A cabinet door carries a controller with four plugs on its back. The cable loom swings with the door, and its pull must not reach those plugs. This part holds the loom; 600 are needed a year.

Origin: middle of the opening in the control tray's back, on its rear face. X is across, Y away from the tray, Z up, in millimetres.
- The steel tray is 233 wide, and its opening 180 × 215.
- The loom, Ø14, lies with its underside at Z −45.5 along Y 79. Ties up to 5 wide hold it at X −35 and −10.
- The controller ends at Z −18.5 above; the stop button's contacts reach up to Z −58, and back to Y 44. Hands need access to both.
- With the door shut, the devices behind, a little above the loom, begin at Y 97.
- If the loom snags, a 20 N hand pull at the door's edge, 307 from the hinge, acts on the loom 156 from it: 39 N.

The loom has to be held 79 mm behind the tray, between controller and stop button. I use a flat U of 4 mm S235, laser cut and not bent, whose two legs are welded to the tray.

The legs are 16 mm wide and start 92 mm from the middle. They must stand outside the tray's opening, which ends at 90 mm, to find metal to weld to. The 184 mm between them stays free for plugs, wires and fingers. The crossbar ends at Y 87, 10 mm before the devices behind.

At each tie the crossbar has a pair of notches, 6 mm wide and 2 mm deep, so the ties cannot slide along it. Its corners are rounded to 8 mm, because wires lie against them. That rounds only the outline: left sharp from the laser, the plate's upper and lower edges would chafe wires and ties as the door swings. So they are broken by 0.5 mm, in the notches too, before the bar is welded on and painted. Only the ends of the legs stay square, for the weld.

Should one leg take the whole 39 N, its root would see 39 × 79 / 41.8 mm³ = 74 MPa. That is under a third of the steel's yield strength.

The model, in CadQuery:

```python
"""Loom bar. A bow behind the controller, which takes the pull of the door's loom off its plugs.
Its origin is the middle of the crossbar's top face, which lies at Y 79, Z -45.5 from the brief's origin."""

import cadquery as cq

SHEET = 1.5
CAB_FRONT = -345
RECESS_DEEP = 20
PANEL_Y = CAB_FRONT + RECESS_DEEP
LOOM_Y = -243
LOOM_TIE_XS = (-35, -10)
LOOM_BAR = (216, 16, 4)
EDGE_BREAK = 0.5

(length, w, t), root = LOOM_BAR, PANEL_Y + 2 * SHEET - LOOM_Y

bow = (
    cq.Workplane("XY", origin=(0, 0, -t))
    .polyline([
        (-length / 2, root),
        (-length / 2, w / 2),
        (length / 2, w / 2),
        (length / 2, root),
        (length / 2 - w, root),
        (length / 2 - w, -w / 2),
        (w - length / 2, -w / 2),
        (w - length / 2, root),
    ])
    .close()
    .extrude(t)
    .edges("|Z and (not <Y)")
    .fillet(w / 2)
)

# notches for the ties
notches = (
    cq.Workplane("XY", origin=(0, 0, -t))
    .pushPoints([(x, side * w / 2) for x in LOOM_TIE_XS for side in (-1, 1)])
    .rect(6, 4)
    .extrude(t)
)

# upper and lower edges are broken for wires and ties; the legs' ends stay square for the weld
result = bow.cut(notches).faces("|Z").edges("not <Y").chamfer(EDGE_BREAK)
```
